Two posts join a film coater's saddle, which runs below the deck, to the bar that carries its tools above it. 400 are needed a year.

- Datum: the saddle's top face, on the post's axis.
- The bar's seat is at z 57.3. It has a centring bore 12 in diameter and 3 deep, with a hole for an M6 screw.
- An M6 screw comes up through the saddle and enters the post by 13. Another comes down through the bar and ends 10.5 below its seat.
- When the machine pushes against an obstacle, each post takes a horizontal force of 43 N, acting 58 above the bar's seat.
- The post travels through an opening whose edge is 28 from its axis. Some paint mist.

At the lower seat the push makes a moment of 43 N × 115 mm, or 4.9 N m. One M6 screw has to keep that joint shut, so the width of the face matters more than the post's own strength. On a face 25 in diameter the edge lies about 12 from the axis. The face stays shut all round while the moment is below the preload times a quarter of that, or 3 mm, so 1650 N of preload is enough. An M6 gives several times that.

A round post is turned from 25 mm 6061 bar, so both faces come out square to the axis. It is then anodised. The length between seats is 57.3.

The upper end has a spigot 11.8 in diameter and 2.5 high. It centres the bar with 0.2 of play and stops short of the bore's floor, so the bar rests on the wide face. Both ends are tapped M6, 16.5 deep, and the middle stays solid.

The part in CadQuery (millimetres):

```python
"""Post."""

import math
import cadquery as cq

M6 = 6
PITCH = {3: 0.5, 4: 0.7, 5: 0.8, 6: 1, 8: 1.25, 12: 1}
LEAD_IN = 0.5  # chamfer on the spigot and the turned ends
DRILL_POINT = 140
BOTTOM = 40  # underside above the bench
DECK = BOTTOM + 113
SHEET = 1.2
FLOOR = BOTTOM + SHEET
YOKE_ROOM = 3  # the bar's room above the deck, whose height is held to 1
YOKE_Z = DECK + YOKE_ROOM
YOKE_CRANK = 6.5
MEMBER_T = 12
SEAT = 1
MEMBER_TOP = FLOOR + MEMBER_T
FRAME_Z = MEMBER_TOP - SEAT
SUPPORT_AXIS = 27
SLIDER_AXIS = 19
SADDLE_T = 8
POST_D, POST_SPIGOT, POST_SPIGOT_H = 25, 12, 2.5
POST_THREAD, POST_DRILL, SPIGOT_PLAY = 14, 17, 0.2
SHAFT_Z = FRAME_Z + SUPPORT_AXIS
SLIDER_Z = SHAFT_Z + SLIDER_AXIS
SADDLE_Z = SLIDER_Z - SEAT
POST_H = YOKE_Z + YOKE_CRANK - SADDLE_Z - SADDLE_T


def tapped(d, thread, drill):
    """The room of a blind tapped hole that runs down from z = 0."""
    core = (d - PITCH[d]) / 2
    tip = drill + core / math.tan(math.radians(DRILL_POINT / 2))
    return (
        cq.Workplane("XZ")
        .polyline([(0, 0), (0, -tip), (core, -drill), (core, -thread), (d / 2, -thread), (d / 2, 0)])
        .close()
        .revolve(360, (0, 0, 0), (0, 1, 0))
    )


room = tapped(M6, POST_THREAD + POST_SPIGOT_H, POST_DRILL + POST_SPIGOT_H)

post = (
    cq.Workplane("XY")
    .circle(POST_D / 2)
    .extrude(POST_H)
    .edges("%CIRCLE")
    .chamfer(LEAD_IN)
    .faces(">Z")
    .workplane()
    .circle((POST_SPIGOT - SPIGOT_PLAY) / 2)
    .extrude(POST_SPIGOT_H)
    .faces(">Z")
    .edges()
    .chamfer(LEAD_IN)
    .cut(room.translate((0, 0, POST_H + POST_SPIGOT_H)))
    .cut(room.rotate((0, 0, 0), (1, 0, 0), 180))
)

result = post
```
